The positive output of a 48 V power shelf leaves through this terminal, to which the installer bolts his cable lugs. Datum: x from its middle, y up from the insulators' tops, z forward from the lug face; mm.
1. It stands on two insulators with M6 studs at x ±15, z 40.
2. A busbar lies on it, held by M6 screws from above at x ±15, z 71. Nobody can reach a nut beneath. Bolt heads on the board in front begin at z 82.
3. Lugs come from the rear: four 3/8 in bolts on a 25.4 square, centred at y 67.7.
4. 450 A continuous; at most 40 K above 65 °C air.
5. An earthed guard ends at x -44; stay 5 clear. Height up to y 105.
6. 2,000 a year, without a press tool.

Lugs on an upright face and a busbar on a level one make this an angle. I cut it by laser from 3 mm half-hard copper, fold it once at a radius of 3 mm and tin it for clean joints.

It is 73.6 mm wide, which leaves 7.2 mm to the earthed guard. The full section is 221 mm². The weakest place is across two lug slots, where 159 mm² remains and 450 A makes 2.8 A/mm².

The lug slots are 10.3 mm wide for 3/8 in bolts and 13.5 mm high, so lugs whose holes are slightly off still fit. The upright ends at y 92.9.

The foot runs forward to z 80, short of the bolt heads. It has two 6.6 mm holes for the insulators' studs. The two 8.7 mm holes at z 71 take clinch nuts, so the busbar's screws need no hand beneath.

CAD program (CadQuery, mm):

```python
"""Plus plate."""

import cadquery as cq

SIDES = (-1, 1)
SHEET = 1.6
OUT_T = 3
OUT_R = 3
OUT_W = 73.6
OUT_TOP = 145.5
OUT_FOOT = 80
LUG_PITCH, LUG_HOLE, LUG_Y = 25.4, (13.5, 10.3), 120.3   # two-hole lugs, 3/8 in bolts on 1 in centres
JOINT_SPAN = 30
JOINT_Z = 71
POST_Z = 40
M6_HOLE = 6.6
CLINCH_HOLE = 8.7
POST_H = (20, 51)                           # insulators under the minus and the plus plate
FOOT_Y = [SHEET + h for h in POST_H]
FOOT_HOLES = [(s * JOINT_SPAN / 2, z, d) for s in SIDES for z, d in ((POST_Z, M6_HOLE), (JOINT_Z, CLINCH_HOLE))]

pole = 1
length = OUT_TOP - FOOT_Y[pole]

plate = (
    cq.Workplane("YZ")
    .polyline([(0, OUT_FOOT), (0, 0), (length, 0), (length, OUT_T), (OUT_T, OUT_T), (OUT_T, OUT_FOOT)])
    .close()
    .extrude(OUT_W / 2, both=True)
)
plate = plate.edges("|X and <Y and <Z").fillet(OUT_R + OUT_T)
plate = plate.edges(cq.selectors.NearestToPointSelector((0, OUT_T, OUT_T))).fillet(OUT_R)

plate = (
    plate.copyWorkplane(cq.Workplane("XY", origin=(0, LUG_Y - FOOT_Y[pole], 0)))
    .rarray(LUG_PITCH, LUG_PITCH, 2, 2)
    .slot2D(*LUG_HOLE, angle=90)
    .cutBlind(OUT_T)
)

for x, z, d in FOOT_HOLES:
    plate = plate.cut(cq.Workplane("XZ").center(x, z).circle(d / 2).extrude(-OUT_T))

result = plate
```
